Between a crawler's display and the steel panel that it is screwed to, water must be kept out. Design the seal.

- Panel: flat, 3 mm thick, with an opening of 132 × 64 mm with 2 mm corners.
- Display: bezel 158 × 80 mm with 3 mm corners, flat at the back, on the same centre as the opening. Its rear case, 131 × 63 mm, passes through.
- Four M3 screws, at ±73 mm across and ±33 mm up from that centre, pull the bezel to the panel. They go into plastic with brass inserts, so the squeeze has to be gentle.
- The seal mustn't show beyond the bezel.
- Splashes, mud and sun; no pressure.
- One per crawler, 60 crawlers a year.

Two flat faces and four small screws call for a thin, soft sheet: closed-cell EPDM sponge of a soft grade. EPDM stands sun and water, and a flat frame can be cut from sheet without a mould.

The frame is 1 mm thick and is squeezed to about 0.8 mm. That fifth takes up small unevenness of the panel, while the screws in the plastic case need little force: soft sponge takes at most about 0.035 MPa, which on the frame's 4150 mm² makes 145 N, or 36 N per screw. Nothing stops the screws at that squeeze, and even lightly tightened they would crush the sponge. So each gets only 0.4 of a turn after the bezel touches the sponge, which at M3's pitch of 0.5 mm is 0.2 mm, and a nylon patch on its thread keeps it there. Solid EPDM won't do. It would take at least 0.4 MPa, over 400 N per screw, and as it keeps its volume it would bulge out from under the bezel.

Its outline is the bezel's, 158 × 80 mm with 3 mm corners, so nothing shows. The opening is that of the panel, 132 × 64 mm, and leaves the display's case half a millimetre on each side. The sealing band is then 13 mm wide at the ends and 8 mm along the top and bottom.

The screws pass through 3.4 mm holes inside this band. Around each at least 4 mm of rubber remains, so the holes don't tear out and are sealed too.

The model, in FreeCAD:

```python
"""Panel gasket."""

import FreeCAD as App
import Part
from FreeCAD import Vector

CLEAR = {3: 3.4, 4: 4.5, 5: 5.5, 6: 6.6, 8: 9}              # ISO 273 medium
DISPLAY = (158, 80)
DISPLAY_Z = 82
DISPLAY_CUT = (132, 64)
GASKET = 1
DISPLAY_SCREWS = [(y, DISPLAY_Z + z) for y in (-73, 73) for z in (-33, 33)]


def rounded_plate(length, width, radius):
    plate = Part.makeBox(length, width, GASKET, Vector(-length / 2, -width / 2, 0))
    corners = [e for e in plate.Edges if abs(e.CenterOfMass.z - GASKET / 2) < 1e-6]
    return plate.makeFillet(radius, corners)


outer = rounded_plate(*DISPLAY, 3)
window = rounded_plate(*DISPLAY_CUT, 2)
holes = [Part.makeCylinder(CLEAR[3] / 2, GASKET, Vector(y, z - DISPLAY_Z, 0))
         for y, z in DISPLAY_SCREWS]

result = outer.cut([window] + holes)
Part.show(result)
```
